Please design the core of the driving rollers for a pool robot: two per robot, 40,000 a year.

Measure from the middle of the roller. A soft foam sleeve, 212 mm long and centred, is stretched over the core; its free bore is 62 mm and it grips well when stretched 5 to 8%. At each end a wheel hub of ASA plugs in. Its plug is 59.6 mm in diameter and reaches from 126 to 148 mm, where a flange stops it. The joint is cemented.

The core passes 1.2 N m from hub to sleeve and carries half the robot's dry weight, 37 N. The robot must sink level, so the roller has to fill with water. The hubs let water in near the axis; air must get out wherever the roller stops turning. Chlorinated water, up to 35 °C.

This is a plain pipe, so I saw it from long lengths: PVC of 66 × 3 mm, cut to 296 mm. That is no standard pipe size, but 12 km a year justify an extrusion die. PVC stands chlorinated water and takes solvent cement.

The 60 mm bore leaves 0.2 mm round each plug for the cement. The outside stretches the sleeve by 66/62, or 6%, and that grip carries the torque. Strength decides nothing here: 37 N in the middle of 296 mm gives 37 × 296 / 4 / 8,950 = 0.3 MPa.

The air needs six drilled holes of 6 mm, three near each end at 110 mm from the middle. There they are clear of the foam, which ends at 106, and of the plugs, which start at 126. The two sets are turned by 60° against each other. However the roller stops, one hole lies within 30° of the top.

CAD program (CadQuery, mm):

```python
"""Roller tube."""

import cadquery as cq

CORE_D = 66
CORE_WALL = 3
FLANGE_Y = 148
BLEED_D, BLEED_Y, BLEEDS = 6, 110, 3  # they let the air out of the roller tube

BLEED_HOLES = [(side * BLEED_Y, 90 + side * 90 + k * 360 / BLEEDS) for side in (1, -1) for k in range(BLEEDS)]


def make_roller_tube():
    tube = (
        cq.Workplane("XZ")
        .workplane(offset=-FLANGE_Y)
        .circle(CORE_D / 2)
        .circle(CORE_D / 2 - CORE_WALL)
        .extrude(2 * FLANGE_Y)
    )
    for y, angle in BLEED_HOLES:
        bleed = cq.Workplane("YZ").center(y, 0).circle(BLEED_D / 2).extrude(CORE_D)
        tube = tube.cut(bleed.rotate((0, 0, 0), (0, 1, 0), -angle))
    return tube


result = make_roller_tube()
```
